A 19.96 mm ground steel rod slides through the nose of an air cylinder at up to 1 m/s, and this bush guides it; an outside guide takes the side loads. It sits in a 30 H8 aluminium bore, pushed in from the circlip end until it meets a ledge of 26 mm inside diameter, 22 mm from the circlip groove. Pressurised air must get past it to the rod seal beyond the circlip, grease has to last for the cylinder's life at -20 to 80 °C, and 20,000 a year are wanted.

Light load, a ground rod and grease for life suit acetal. A solid 5 mm wall would sink and shrink unevenly in the mould, so the bush is a 2.4 mm tube with a flange at the circlip end and twelve ribs out to the seat.

Moulding draft would leave a tapered bearing. Bore and ribs are therefore turned straight in one chucking, held by a stub that is then parted off.

The outside is 30.1 mm, a light press in the 30 mm seat. The bore is cut to 20.15 mm and is expected to close to about 20.06 once pressed, 0.05 mm clear of the rod all round. It fills the 22 mm between ledge and circlip, so it can't wander if heat relaxes the press.

Three grooves along the bore hold grease and lead air to the seal. A chamfer at the ledge end starts the press.

CAD program (FreeCAD, mm):

```python
"""Rod bush. z = 0 at the circlip. Bore and outside are straight; flange and ribs grip the seat; the grooves hold grease and let the air reach the seal."""

import math
import FreeCAD as App
import Part
from FreeCAD import Vector

LEAD = 0.5  # lead-in chamfers
BUSH_SEAT_D, BUSH_L = 30, 22  # H8
BUSH_D, BUSH_BORE = BUSH_SEAT_D + 0.1, 20.15  # the press closes the bore to 20.06
BUSH_WALL, BUSH_RIBS, BUSH_RIB_W, BUSH_DRAFT = 2.4, 12, 1.8, 0.55
GREASE_GROOVES, GREASE_GROOVE_D = 3, 1.6
ORIGIN, AXIS_Z = Vector(0, 0, 0), Vector(0, 0, 1)


def tan(degrees):
    return math.tan(math.radians(degrees))


def half_section(outline):
    """The face to revolve about z."""
    points = [Vector(x, 0, z) for x, z in outline]
    return Part.Face(Part.makePolygon(points + points[:1]))


def to_axis(outline):
    """Closes an outline along the z axis."""
    return half_section([(0, outline[0][1]), *outline, (0, outline[-1][1])])


def revolved(section, seam=0):
    """The section turned about z, with the seam of its round faces at the given angle."""
    return section.revolve(ORIGIN, AXIS_Z, 360).rotated(ORIGIN, AXIS_Z, seam)


BUSH_OUTLINE = [(BUSH_D / 2 - LEAD, BUSH_L), (BUSH_D / 2, BUSH_L - 2 * LEAD), (BUSH_D / 2, 0)]
BUSH_BORE_OUTLINE = [(BUSH_BORE / 2 + LEAD, BUSH_L), (BUSH_BORE / 2, BUSH_L - 2 * LEAD), (BUSH_BORE / 2, 0)]
outline = BUSH_OUTLINE
bore_outline = BUSH_BORE_OUTLINE

bore, outer, lean = BUSH_BORE / 2, BUSH_D / 2 + 1, BUSH_L * tan(BUSH_DRAFT)
start = min(z for _, z in outline)

rib_points = [
    Vector(bore + 1, -BUSH_RIB_W / 2, 0),
    Vector(bore + 1, BUSH_RIB_W / 2, 0),
    Vector(bore + 1, BUSH_RIB_W / 2 - lean, BUSH_L),
    Vector(bore + 1, -BUSH_RIB_W / 2 + lean, BUSH_L),
]
rib = Part.Face(Part.makePolygon(rib_points + rib_points[:1])).extrude(Vector(outer, 0, 0))
ribs = [rib.rotated(ORIGIN, AXIS_Z, 15 + i * 360 / BUSH_RIBS) for i in range(BUSH_RIBS)]

# seam under a rib
bush = revolved(to_axis([(outer, start), (outer, BUSH_WALL), (bore + BUSH_WALL + lean, BUSH_WALL), (bore + BUSH_WALL, BUSH_L)]), 15)
bush = bush.multiFuse(ribs).removeSplitter()
bush = bush.common(revolved(to_axis(outline)))
# seam in a grease groove
bush = bush.cut(revolved(to_axis(bore_outline), 105))

# drawn on the -x side, so that the seam of the cone faces the open bore
groove = Part.makeCone(
    GREASE_GROOVE_D / 2 + start * tan(BUSH_DRAFT),
    GREASE_GROOVE_D / 2 + lean,
    BUSH_L - start,
    Vector(-(bore - 0.3), 0, start),
)
for i in range(GREASE_GROOVES):
    bush = bush.cut(groove.rotated(ORIGIN, AXIS_Z, 180 + 105 + i * 360 / GREASE_GROOVES))

result = bush
Part.show(result)
```
